- The spinning blade of a hand-cranked fruit peeler. It slices thin peel from soft peaches and from apples; 4,000 a year.
- Datum: its seat on the spindle, a shoulder of 4.9 mm diameter.
- Above the shoulder the spindle has a 3.2 mm square, 2.4 mm high, with its corners turned to 4.2 mm diameter, then an M3 thread that ends 7.4 mm up. A standard nut must hold the knife, clear of the peel.
- A fixed guard rides on the fruit beside it. The guard's lower edge is a half circle of 11.4 mm radius round the spindle, 10 mm above the seat.
- Peel of up to 1.5 mm must leave between blade and guard.
- Drag of about 13 N at the edge.
- Fruit acid, washing, and honing by the owner.

The guard sets the rim. At 25 mm across, the edge stands 1.1 mm proud of the guard, and at 8.5 mm height it lies 1.5 mm below it. The gap is then √(1.1² + 1.5²) = 1.9 mm, enough for 1.5 mm of peel.

The blade is a bowl, so the nut can sit inside it. The floor is 4 mm thick and 12 mm across, with room for a small socket, and nut and thread stay below the rim. The hollow inside is the bevel. It meets the bulging outside at about 34°, a strong edge that the owner can hone from within.

Stainless 420 resists the acid and hardens to 54 HRC. The knife is turned, and its 3.3 mm square hole is broached while it is soft. It is then hardened, and the edge is ground last. The square's corners have a 0.5 mm radius, as sharp ones could crack in the quench.

The part in FreeCAD (millimetres):

```python
"""Knife. The hollow face is the bevel, and meets the outside in the cutting edge."""

import FreeCAD as App
import Part
from FreeCAD import Vector

KNIFE_D, KNIFE_H, KNIFE_FOOT_D, KNIFE_FLOOR_D, KNIFE_DISH, KNIFE_BELLY = 25, 8.5, 10, 12, 4.5, 1
KNIFE_SQUARE = 3.3
KNIFE_SQUARE_R = 0.5
KNIFE_BORE = 3.4


def knife_bowl():
    """Radius and z of the bowl's outside, from its foot to the cutting edge."""
    foot = Vector(KNIFE_FOOT_D / 2, 0, 0)
    tip = Vector(KNIFE_D / 2, 0, KNIFE_H)
    chord = (tip - foot).normalize()
    belly = (foot + tip) * 0.5 + Vector(chord.z, 0, -chord.x) * KNIFE_BELLY
    return Part.Arc(foot, belly, tip).toShape()


floor = KNIFE_H - KNIFE_DISH
inside = Part.makePolygon([
    Vector(KNIFE_D / 2, 0, KNIFE_H),
    Vector(KNIFE_FLOOR_D / 2, 0, floor),
    Vector(KNIFE_BORE / 2, 0, floor),
    Vector(KNIFE_BORE / 2, 0, 0),
    Vector(KNIFE_FOOT_D / 2, 0, 0),
])
profile = Part.Face(Part.Wire([knife_bowl()] + inside.Edges))
# Turned so that the seam of the bore falls in a corner of the square
profile = profile.rotated(Vector(0, 0, 0), Vector(0, 0, 1), 45)
knife = profile.revolve(Vector(0, 0, 0), Vector(0, 0, 1), 360)

square = Part.makeBox(
    KNIFE_SQUARE, KNIFE_SQUARE, floor, Vector(-KNIFE_SQUARE / 2, -KNIFE_SQUARE / 2, 0)
)
upright = [e for e in square.Edges if abs(e.tangentAt(e.FirstParameter).z) > 0.9]
square = square.makeFillet(KNIFE_SQUARE_R, upright)

result = knife.cut(square)
Part.show(result)
```
